In a boat's foil actuator this part carries the ball nut's push and pull to a rod end. Datum: the nut's flange face.

- The nut's body is 28 mm in diameter and reaches 40 mm into the part. Its 10 mm flange has four 5.5 mm holes on a 38 mm circle.
- The 16 mm screw passes through the nut and reaches 111 mm past the datum when fully drawn in.
- The rod end's ball is 178 mm from the datum. Its M12 thread runs from 22 to 54 mm behind the ball and takes a 6 mm locknut. Turning it adjusts the length.
- A bellows with a 32 mm cuff, 12 mm long, is clipped on close to the nut.
- The bellows' other end sits on a fixed spigot of 36 mm bore, through which the tube passes. It sways up to 2 mm off centre there. When fully pushed out, the spigot begins 61 mm past the datum.
- Force: 6.5 kN either way.
- Salt air round the nut. Inside the bellows, round the rod end, sea water splashes up from the foil's trunk.
- Two a year.

Everything here lies on one axis and only two are made, so I turn it from 6061 bar and anodise it.

The inside follows the neighbours. A 28.1 mm bore, 42 deep, takes the nut's body. An 18 mm bore continues to 122 mm, so the screw has 11 mm left when fully drawn in. The last 22 mm is threaded M12 and holds 20 mm of the rod end. With a total length of 144 mm, the locknut still fits and the length can be adjusted. Sea water reaches this end, and the thread leads to the ball screw, so the rod end and its locknut go in with thread locker, renewed after each adjustment, to seal it.

Outside, a 48 mm flange 14 thick carries four M5 threads for the nut. Next to it the tube is 32 mm, which is the bellows' seat. Beyond 48 mm it drops to 26, which leaves at least 3 mm all round in the spigot.

The thinnest wall is 1.95 mm, round the nut. Its 184 mm² bears 6.5 kN at 35 MPa, against 240.

The model, in FreeCAD:

```python
"""Push tube. From the ball nut's flange (DIN 69051) to the rod end."""

import math
import FreeCAD as App
import Part
from FreeCAD import Vector

NUT_PCD = 38
TUBE_L = 144
TUBE_FLANGE = 14
TUBE_D = 32
Z = Vector(0, 0, 1)


def circle_of(pcd, count, start=0):
    return [(pcd / 2 * math.cos(a), pcd / 2 * math.sin(a)) for a in (math.radians(start + 360 * k / count) for k in range(count))]


def turned(outside, inside, start=0, edge=0.5):
    """A stepped round about z. outside, inside: (diameter, z where it ends), from start upward. Its outer corners get a lead-in."""
    def stairs(steps):
        ends = [start, *(z for _, z in steps)]
        return [Vector(d / 2, 0, z) for (d, _), a, b in zip(steps, ends, ends[1:]) for z in (a, b)]
    ring, points = stairs(outside) + stairs(inside)[::-1], []
    for a, b, c in zip(ring[-1:] + ring, ring, ring[1:] + ring[:1]):
        broken = b.x > 0 and (b - a).cross(c - b).y < 0
        points += [b + (a - b).normalize() * edge, b + (c - b).normalize() * edge] if broken else [b]
    profile = Part.Face(Part.makePolygon(points + points[:1]))
    return profile.revolve(Vector(0, 0, 0), Z, 360)


push = turned([(48, TUBE_FLANGE), (TUBE_D, 48), (26, TUBE_L)], [(28.1, 42), (18, TUBE_L - 22), (0, TUBE_L)])
push = push.cut(Part.makeCylinder(6, TUBE_L + 2, Vector(0, 0, -1)))
for x, y in circle_of(NUT_PCD, 4, 45):
    push = push.cut(Part.makeCylinder(5 / 2, TUBE_FLANGE, Vector(x, y, 0)))

result = push
Part.show(result)
```
